- Link between shoulder and elbow of a welding robot; 800 a year. It is swung by a motor, so weight counts.
- Datum: shoulder axis and mid-plane, arm upright.
- Far side, 75 out: drive hub with pilot 32, seven M8 and a 10 mm dowel on a 62 circle.
- Near side, within 75: a 100 x 10 bearing for the neighbouring crank. The crank, 180 long, swings 10 to 40 off the mid-plane on that side; its hub, 96 across, reaches 55.
- Elbow axis 450 up: two taper bearings of 55 outside, outer rings 72 to 85 from the mid-plane. A lug 110 wide turns between them, from 61 degrees folded to 54 open, counted from square to the arm. The arm carries its end stops and its limit switch.
- A rod 32 thick runs behind the arm, 8 toward the far side.
- Two 8 mm cables climb to the elbow, shielded from spatter.
- Turret cheeks: 154 apart.
- Torque: 640 N m at peak, 830 when its back meets a damper 114 up. Elbow: 7.1 kN from the rod.

A hollow box resists bending and twist for little weight and shields the cables where they run inside, so the arm is an A356 sand casting round a core. Milling it from solid would start from a 40 kg block. The section is about 105 x 124 with 9 mm walls.

At the top it forks. The legs are 58 to 89 from the mid-plane, which holds each taper bearing fully and leaves 3 mm beside the lug. At the root it is 150 wide, 2 mm clear of each cheek, and slotted on the near side so that the crank can swing inside it. A relief in the back makes room for the rod when the elbow opens.

The cables enter through the back and leave through a slanting face under the fork. The box covers them only from 208 to 343 up, 135 of the 450; below and above they run in the open behind the arm, where they bend with the shoulder and the elbow and no fixed cover can follow. The arm keeps off most of what flies from the torch in front, and their jackets shield them from the rest: the harness's designer is asked for both cables in cross-linked polyurethane, as sold for welding robots, which doesn't melt under spatter as a plain jacket does and bears rubbing where they leave the box. They stay 8 thick over all, so the arm's openings and clips take them. An anvil that meets the damper is cast on. Both elbow seats are bored 54.99, a press fit, and hub and crank seats are bored from their own sides.

CAD program (FreeCAD, mm):

```python
"""Lower arm."""

import math
import FreeCAD as App
import Part
from FreeCAD import Vector

ARM_LENGTH = 450
CRANK_LENGTH, CRANK_DROP, ROD_Y = 180, 6, 8
DRAFT, STOCK, LEAD_IN = 1, 2.5, 0.5
SLIP, CENTRING = 0.03, 0.01  # play of the hub's dowel in its hole, and of the crank bearing's outer ring in its seat
GRIP = 0.01
PITCHES = {3: 0.5, 4: 0.7, 5: 0.8, 6: 1, 8: 1.25, 10: 1.5, 12: 1.75}
CLEARANCE = {3: 3.4, 4: 4.5, 5: 5.5, 6: 6.6, 8: 9, 10: 11, 12: 13.5, 16: 18}
HUB_BORE, HUB_COUNT = 32, 8
CRANK_BEARING = (80, 100, 10)
ELBOW_BEARING = (30, 55, 17)
BACK_DAMPER = (53, 114)
SWITCH_WAY = 13
SWITCH_SCREW = 19
HUB_PCD = 62
LOBE_Y = 75
ARM_FRONT, ARM_REAR, ARM_Y, ARM_WALL, ROOT_R, ROOT_TOP = -63, 42, 62, 9, 72, 95
ROOT_POCKET, ROOT_RIM = (60, 8), 7  # legs and depth of the three-cornered pocket in the root's near side; the far side stays flat for the turret's two limit switches, which sense it
FORK_Z, FORK_FLOOR, FORK_IN, FORK_OUT, FORK_R = 342, 365, 58, 89, 49
BUMPER_X, BUMPER_Y, BUMPER_BOSS, BUMPER_H = -48, 32, 24.5, 25
FOLD_STOP = -63.5
OPEN_STOP = 55.5
ROD_PAD, ROD_PAD_Y, ROD_PAD_SCREWS = (64, 48, 20), 20, 44
HARNESS_Y, HARNESS_CLIP_Z, HARNESS_IN_Z, ARM_EARTH_Y = 34, 150, 208, 12  # on the arm's back
HOSE_HOLES = ((20, 205), (20, 235))  # in the near side, for the user's hose clips; the inner harness clip is screwed opposite the upper one
MOUTH_AT, MOUTH_W, MOUTH_T, FAIRLEAD = (21, -31, 343), 48, 10, (36, 28, 42)  # the harness leaves through a slanting face; thread, bore and flange
ANVIL, ANVIL_Y = (17, 42), (43, 72)  # meets the turret's damper, clear of the harness
CRANK_HUB_Y = -55
CRANK_Y = (-40, -10)
EYE_R = 28
ROD_HALF = 16
CRANK_WEB = (38, 22)  # radii at hub and eye
ELBOW_CAP_PCD = 80
X, Y, Z = Vector(1, 0, 0), Vector(0, 1, 0), Vector(0, 0, 1)


def facing(x, y, z, normal):
    """A place on a face, its z pointing out of the metal."""
    x_dir = Vector(Y) if abs(normal.x) > 0.99 else X - normal * normal.x
    x_dir.normalize()
    return App.Placement(Vector(x, y, z), App.Rotation(x_dir, normal.cross(x_dir), normal, "ZXY"))


def pos(x, y, z=0):
    return App.Placement(Vector(x, y, z), App.Rotation())


def level(z):
    return pos(0, 0, z)


def polar(radius, angle):
    return radius * math.cos(math.radians(angle)), radius * math.sin(math.radians(angle))


def around(at, pcd, count, start=0):
    """Evenly spaced places on a bolt circle."""
    return [at * pos(*polar(pcd / 2, start + 360 * k / count)) for k in range(count)]


def pair(at, spacing):
    return [at * pos(s * spacing / 2, 0) for s in (1, -1)]


def placed(shape, at):
    return shape.transformed(at.toMatrix())


def wrap(circles):
    """The outline of a band drawn anticlockwise round circles (x, y, radius)."""
    following = circles[1:] + circles[:1]
    outs = []
    for (x0, y0, r0), (x1, y1, r1) in zip(circles, following):
        outs.append(math.degrees(math.atan2(y1 - y0, x1 - x0) - math.acos((r0 - r1) / math.hypot(x1 - x0, y1 - y0))))
    edges = []
    for k, ((x0, y0, r0), (x1, y1, r1)) in enumerate(zip(circles, following)):
        if r0 > 0:
            start = outs[k - 1] % 360
            sweep = (outs[k] - outs[k - 1]) % 360
            edges.append(Part.makeCircle(r0, Vector(x0, y0, 0), Z, start, start + sweep))
        a = Vector(x0, y0, 0) + Vector(*polar(r0, outs[k]), 0)
        b = Vector(x1, y1, 0) + Vector(*polar(r1, outs[k]), 0)
        edges.append(Part.LineSegment(a, b).toShape())
    return Part.Wire(edges)


def oblong(length, width, radius, x=0, y=0):
    """The corner circles of a rectangle."""
    return [(x + u * (length / 2 - radius), y + v * (width / 2 - radius), radius) for u, v in ((1, 1), (-1, 1), (-1, -1), (1, -1))]


def rounded(solid, edge):
    """Rounds the top of an upright solid."""
    top = max(solid.Faces, key=lambda face: face.CenterOfMass.z)
    return solid.makeFillet(edge, top.Edges)


def block(circles, height, at=App.Placement(), edge=0, draft=DRAFT):
    """A band round circles raised with draft; edge rounds its top."""
    if draft:
        inset = height * math.tan(math.radians(draft))
        top = wrap([(x, y, r - inset) for x, y, r in circles])
        top.translate(Vector(0, 0, height))
        solid = Part.makeLoft([wrap(circles), top], True, True)
    else:
        solid = Part.Face(wrap(circles)).extrude(Vector(0, 0, height))
    if edge:
        solid = rounded(solid, edge)
    return placed(solid, at)


def boss(radius, height, at, edge=0):
    """A round block with draft."""
    solid = Part.makeCone(radius, radius - height * math.tan(math.radians(DRAFT)), height)
    if edge:
        solid = rounded(solid, edge)
    return placed(solid, at)


def across(circles, half, edge=0, draft=DRAFT):
    """A side outline (x, z) drawn out to both sides of the parting at y = 0."""
    side = block(circles, half, edge=edge, draft=draft)
    both = side.fuse(side.mirror(Vector(0, 0, 0), Z)).removeSplitter()
    return placed(both, facing(0, 0, 0, -Y))


def prism(points, along):
    return Part.Face(Part.makePolygon(points + points[:1])).extrude(along)


def plug(d, depth, rise=0.0):
    return Part.makeCylinder(d / 2, depth + rise, Vector(0, 0, -depth))


def faced(at, length, width, stock=STOCK):
    """An open face, milled flat at this place."""
    return [placed(Part.makeBox(length, width, stock + 2, Vector(-length / 2, -width / 2, 0)), at)]


def bored(at, d, depth, fit=False):
    """A round seat or spot face. The mouth of a fit has a lead-in."""
    if not fit:
        return [placed(plug(d, depth), at)]
    seat = Part.makeCylinder(d / 2, depth - LEAD_IN, Vector(0, 0, -depth))
    mouth = Part.makeCone(d / 2, d / 2 + LEAD_IN, LEAD_IN, Vector(0, 0, -LEAD_IN))
    return [placed(seat.fuse(mouth), at)]


def drilled(places, d, depth, rise=0):
    return [placed(plug(d, depth, rise), at) for at in places]


def tapped(places, m, depth, through=False):
    cutter = plug(m, depth)
    if not through:
        cutter = cutter.fuse(plug(m - PITCHES[m], depth + 2 * PITCHES[m])).removeSplitter()
    return [placed(cutter, at) for at in places]


def zero_mark(places):
    """One of two dots that face each other across a joint at its zero. They tell the motor's turn, and the encoder the place within it"""
    return drilled(places, 3, 1.5, rise=1)


def hub_holes(at):
    """The dowel's place, then the screws'."""
    dowel, *bolts = around(at, HUB_PCD, HUB_COUNT, 180 / HUB_COUNT)
    return dowel, bolts


def hub_seat(at):
    """The link's side of the joint with an output hub."""
    dowel, bolts = hub_holes(at)
    return bored(at, HUB_BORE, 5, fit=True) + tapped(bolts, 8, 16) + drilled([dowel], 10 + SLIP, 14)


def flank(y, x=0, z=0):
    return facing(x, y, z, Y * math.copysign(1, y))


def rod_relief(inset):
    """The rod lies in it when the elbow is open"""
    half = ROD_HALF + 2 + inset
    side = [(58 - inset, -80), (58 - inset, 10), (ARM_REAR + 1 - inset, 88), (ARM_REAR + 1 - inset, ROOT_TOP + 5), (100, ROOT_TOP + 5), (100, -80)]
    return prism([Vector(x, ROD_Y - half, z) for x, z in side], Vector(0, 2 * half, 0))


def arm_room(inset):
    front, rear, top = ARM_FRONT + inset + 6, ARM_REAR - inset - 6, FORK_FLOOR - 1.6 * inset - 6
    room = across([(front, 46, 6), (rear, 46, 6), (rear, top, 6), (front, top, 6)], ARM_Y - inset, edge=4)
    room = room.fuse(boss(ROOT_R - 1.4 * inset, LOBE_Y - 2.6 * inset - CRANK_Y[1], facing(0, CRANK_Y[1], 0, Y), edge=4)).removeSplitter()
    room = room.cut(rod_relief(inset))
    return room.cut(block(oblong(ROD_PAD[0] + 2 * inset, ROD_PAD[1] + 2 * inset, 8), inset + 3, ROD_PAD_SEAT * UNDER, edge=3, draft=0))


UNDER = facing(0, 0, 0, -Z)
BUMPER_SEATS = [pos(BUMPER_X, s * BUMPER_Y, FORK_FLOOR + BUMPER_BOSS) for s in (1, -1)]  # the elbow's lug meets the buffers 4 degrees past its range
FOLD_SEAT = App.Placement(Vector(0, sum(CRANK_Y) / 2, 0), App.Rotation(Y, FOLD_STOP + CRANK_DROP + 5)) * pos(150, 0, CRANK_WEB[0] + BUMPER_H) * UNDER  # square to the crank's edge; 4.3 kN at peak torque
OPEN_EYE = polar(CRANK_LENGTH, -OPEN_STOP - CRANK_DROP)
ROD_PAD_SEAT = facing(OPEN_EYE[0] - EYE_R + 1 - ROD_PAD[2], ROD_PAD_Y, ARM_LENGTH + OPEN_EYE[1], X)
CLIP_SEAT = facing(ARM_REAR + 1.5, HARNESS_Y + 16, HARNESS_CLIP_Z, X)
ARM_EARTH = facing(ARM_REAR + 3, ARM_EARTH_Y, HARNESS_CLIP_Z, X)
ARM_SWITCH_SEAT = App.Placement(Vector(0, 0, FORK_FLOOR), App.Rotation(Z, 180))
MOUTH = facing(*MOUTH_AT, (X + Z).normalize())


def lower_arm_casting():
    part = across([(0, ARM_LENGTH, FORK_R), (ARM_FRONT + 30, FORK_Z + 15, 30), (ARM_FRONT + 5, 50, 5), (ARM_REAR - 5, 50, 5)], FORK_OUT - 2, edge=3)
    waist = [(ARM_Y, 0), (ARM_Y, FORK_Z - 14), (FORK_OUT + 2, FORK_Z + 3), (FORK_OUT + 2, 520), (-FORK_OUT - 2, 520), (-FORK_OUT - 2, FORK_Z + 3),
             (-ARM_Y, FORK_Z - 14), (-ARM_Y, 0)]
    waist = prism([Vector(-100, y, z) for y, z in waist], Vector(200, 0, 0))
    bends = [e for e in waist.Edges if abs(abs(e.CenterOfMass.y) - ARM_Y) < 0.01 and abs(e.CenterOfMass.z - FORK_Z + 14) < 0.01]
    part = part.common(waist.makeFillet(12, bends))
    part = part.fuse(across([(0, 0, ROOT_R + 1), (ARM_REAR, ROOT_TOP - 4, 5), (4 - ROOT_R, ROOT_TOP - 4, 5)], LOBE_Y - 1.5, edge=2)).removeSplitter()
    lean = LOBE_Y * math.tan(math.radians(DRAFT))
    flat = [(ROOT_R, 0), (ROOT_R - lean, LOBE_Y), (ROOT_R + 10, LOBE_Y), (ROOT_R + 10, -LOBE_Y), (ROOT_R - lean, -LOBE_Y)]
    part = part.cut(prism([Vector(x, y, -30) for x, y in flat], Vector(0, 0, 60)))  # flat for the vises
    for side in (1, -1):
        part = part.fuse(boss(60, 4 + STOCK, flank(side * (LOBE_Y - 4)))).removeSplitter()
        part = part.fuse(boss(FORK_R - 3, 4 + STOCK, flank(side * (FORK_OUT - 4), z=ARM_LENGTH))).removeSplitter()
    part = part.cut(across([(-90, FORK_FLOOR, 0), (90, FORK_FLOOR, 0), (90, 520, 0), (-90, 520, 0)], FORK_IN, edge=4, draft=0))
    for at in BUMPER_SEATS:
        part = part.fuse(placed(plug(25, BUMPER_BOSS + 2), at)).removeSplitter()
    for at in (CLIP_SEAT, ARM_EARTH):
        part = part.fuse(placed(plug(16, 5), at)).removeSplitter()
    part = part.fuse(block(oblong(2 * ANVIL[0], ANVIL[1], 4, ARM_REAR, -BACK_DAMPER[1]), ANVIL_Y[1] - ANVIL_Y[0], flank(ANVIL_Y[0]), draft=0)).removeSplitter()
    (leg, depth), x, z = ROOT_POCKET, ROOT_RIM - ROOT_R, ROOT_TOP - ROOT_RIM
    reach = 3 / math.tan(math.radians(22.5))  # from a sharp corner of the pocket to where its rounding starts
    pocket = [(x + 3, z - 3, 3), (x + 3, z - leg + reach, 3), (x + leg - reach, z - 3, 3)]
    part = part.cut(block(pocket, depth + 4, flank(-(LOBE_Y - 1.5 - depth)), draft=-3))
    part = part.cut(rod_relief(0))
    part = part.cut(arm_room(ARM_WALL).cut(block(oblong(110, MOUTH_W + 2 * ARM_WALL, 0), 50, MOUTH * level(-MOUTH_T), draft=0)))
    stop = block(oblong(36, 28, 6, 4), 17, FOLD_SEAT * UNDER, edge=3, draft=0)
    part = part.fuse(stop.common(Part.makeBox(100, 2 * ARM_Y, 400, Vector(-50, -ARM_Y, -200)))).removeSplitter()
    slot_y = CRANK_Y[1] + 3  # the crank swings in it
    end = [(p.x, p.z) for p in ((FOLD_SEAT * pos(u, 0)).Base for u in (-24, 26))]
    swing = [(-90, 2), (-56, 2), (-40, 44), (0, 74), *end, (95, end[1][1]), (95, -90), (-90, -90)]
    part = part.cut(prism([Vector(x, slot_y, z) for x, z in swing], Vector(0, -(CRANK_Y[1] - CRANK_Y[0] + 7), 0)))
    part = part.cut(block([(0, 0, 54), (-90, -9, 11), (-90, -90, 1), (95, -90, 1), (95, 30, 1)], CRANK_Y[1] - CRANK_HUB_Y + 5, flank(slot_y), draft=0))
    part = part.cut(block(oblong(40, 80, 12, HARNESS_Y - 4, HARNESS_IN_Z), 24, facing(ARM_REAR - 16, 0, 0, X), draft=0))  # harness goes in
    part = part.cut(block(oblong(80, MOUTH_W, 0), 40, MOUTH, draft=0))  # and comes out
    part = part.cut(placed(plug(FAIRLEAD[0] - 6, MOUTH_T + 1, 1), MOUTH))
    part = part.cut(block(oblong(ROD_PAD[0] + 4, ROD_PAD[1] + 4, 6), 12, ROD_PAD_SEAT, draft=-5))
    part = part.cut(placed(plug(88, 32), flank(-LOBE_Y - 9)))
    part = part.cut(Part.makeCylinder(ELBOW_BEARING[1] / 2 - STOCK, 3 * FORK_OUT, Vector(0, -1.5 * FORK_OUT, ARM_LENGTH), Y))
    return part.removeSplitter()


def make_lower_arm():
    cutters = []
    for side in (1, -1):
        cutters += faced(flank(side * LOBE_Y), 126, 124, stock=STOCK + (FORK_OUT - LOBE_Y) * (side > 0))  # on one side with the sprue's stub
        elbow = flank(side * FORK_OUT, z=ARM_LENGTH)
        cutters += bored(elbow * level(STOCK), 2 * FORK_R, STOCK)
        cutters += bored(elbow, ELBOW_BEARING[1] - GRIP, FORK_OUT - FORK_IN, fit=True)
        cutters += tapped(around(elbow, ELBOW_CAP_PCD, 3, -90 * side), 5, 11)
    cutters += tapped([flank(-ARM_Y, *at) for at in HOSE_HOLES], 6, ARM_WALL, through=True)
    cutters += drilled([flank(ARM_Y, *HOSE_HOLES[1])], CLEARANCE[6], ARM_WALL)
    cutters += tapped([flank(2 - FORK_OUT, 0, ARM_LENGTH - 58)], 6, 8)  # for a hose clip too
    cutters += hub_seat(flank(LOBE_Y))
    cutters += bored(flank(-LOBE_Y), CRANK_BEARING[1] + CENTRING, CRANK_BEARING[2] + 0.5, fit=True)  # the outer ring floats
    cutters += bored(flank(CRANK_BEARING[2] + 0.5 - LOBE_Y), 94, 7.5)
    cutters += tapped(BUMPER_SEATS + [FOLD_SEAT], 6, 12)
    cutters += tapped(pair(ROD_PAD_SEAT, ROD_PAD_SCREWS) + [CLIP_SEAT], 6, ARM_WALL + 4, through=True)
    cutters += zero_mark([facing(-ROOT_R, LOBE_Y - 8, 0, -X), facing(-FORK_R, FORK_IN + 6, ARM_LENGTH, -X)])
    cutters += drilled([ARM_SWITCH_SEAT], SWITCH_WAY, 22)
    cutters += tapped([ARM_SWITCH_SEAT * pos(SWITCH_SCREW, 0)], 5, 9)
    cutters += tapped([ARM_EARTH], 5, ARM_WALL + 4, through=True)
    cutters += tapped([MOUTH], FAIRLEAD[0], MOUTH_T, through=True)
    part = lower_arm_casting()
    for cutter in cutters:
        part = part.cut(cutter)
    return part.removeSplitter()


result = make_lower_arm()
Part.show(result)
```
